Valves stand at 60 mm centres on an analyser panel, and gloved fingers need 10 mm between neighbouring handwheels. Please design the wheel. It has to pass 2 N m by hand, stay comfortable on a valve carrying gas at 80 °C, and be as light as is reasonable.

Datum is the hub's underside. A brass core, 16 mm in diameter and 17 mm tall, stands on the datum and is fixed inside the wheel for good. An M4 set screw goes into the core from one side, 6 mm above datum, and must stay reachable. Above the screw the core has a diamond knurl. The top carries a 39.5 mm label disc, 0.3 mm thick, flush with the surface. Fingers should be able to hook under the rim. Expect 5,000 a year.

A wheel that is light and cool to touch at 80 °C points to phenolic. It is moulded over the brass core, and the resin that fills the core's knurl fixes it for good.

The limit is 60 - 10 = 50 mm, and the wheel is 48 mm. At 2 N m the rim force is 2,000 / 24 = 83 N, so 80 shallow flutes, 0.5 mm deep, give a glove its grip.

The rim starts 13.5 mm above the hub's underside, which leaves room for fingers. Underneath, a ring between hub and rim is cored 4.5 mm deep. That keeps sections alike: about 4 mm in the rim, 3.7 mm in the web and 4.6 mm round the core, so the resin cures evenly.

Outer walls have 1° of draft both ways from a parting line at the top of the flutes. A 4.6 mm side hole leads to the set screw. The top has a 39.8 mm recess, 0.3 mm deep, for the label.

The part in build123d (millimetres):

```python
"""Handwheel."""

from math import radians, tan
from build123d import *

HUB_D, HUB_H, HUB_R, WHEEL_D, WHEEL_H, CROWN_H, RIM_R, DRAFT = 25.4, 13.5, 0.6, 48, 22, 1.3, 0.8, 1
RIBS, FLUTE_DEPTH, CROWN_R = 80, 0.5, 1.2
LABEL_D, LABEL_T, LABEL_PLAY = 39.5, 0.3, 0.3
SCREW_Z, SCREW_HOLE = 6, 4.6
CORED_D, CORED_DEPTH = 40, 4.5  # hollow under the wheel
INSERT_D = 16  # over the core's knurl, which is drawn plain
INSERT_L = 17


def half(*steps):
    """Half section of a round piece, from (diameter, height) corners."""
    return Polygon(*[(d / 2, z) for d, z in steps], align=None)


def corners_at(sketch, *steps):
    """The vertices of a half section at these (diameter, height) corners."""
    return [sketch.vertices().sort_by_distance((d / 2, z, 0))[0] for d, z in steps]


lean, parting, floor = tan(radians(DRAFT)), WHEEL_H - CROWN_H, HUB_H + CORED_DEPTH
hub_foot, rim_foot, recess = HUB_D - HUB_H * lean, WHEEL_D - 2 * (parting - HUB_H) * lean, LABEL_D + LABEL_PLAY
hub_root, crown, cored = hub_foot + 2 * floor * lean, WHEEL_D - 2 * CROWN_H * lean, CORED_D - 2 * CORED_DEPTH * lean
with BuildPart() as wheel:
    with BuildSketch(Plane.XZ) as section:
        half((INSERT_D, 0), (hub_foot, 0), (hub_root, floor), (cored, floor), (CORED_D, HUB_H), (rim_foot, HUB_H), (WHEEL_D, parting),
             (crown, WHEEL_H), (recess, WHEEL_H), (recess, WHEEL_H - LABEL_T), (0, WHEEL_H - LABEL_T), (0, INSERT_L), (INSERT_D, INSERT_L))
        fillet(corners_at(section, (crown, WHEEL_H), (hub_root, floor), (cored, floor)), CROWN_R)
        fillet(corners_at(section, (rim_foot, HUB_H)), RIM_R)
        fillet(corners_at(section, (hub_foot, 0)), HUB_R)
    revolve(axis=Axis.Z)
    with BuildSketch(Plane.XY.offset(parting)):  # flutes between the ribs
        with PolarLocations(WHEEL_D / 2, RIBS):
            RegularPolygon(FLUTE_DEPTH, 4)
    extrude(amount=HUB_H - parting, taper=-DRAFT, mode=Mode.SUBTRACT)
    with BuildSketch(Plane.YZ):  # way in for the set screw
        with Locations((0, SCREW_Z)):
            Circle(SCREW_HOLE / 2)
    extrude(amount=HUB_D, mode=Mode.SUBTRACT)

result = wheel.part
```
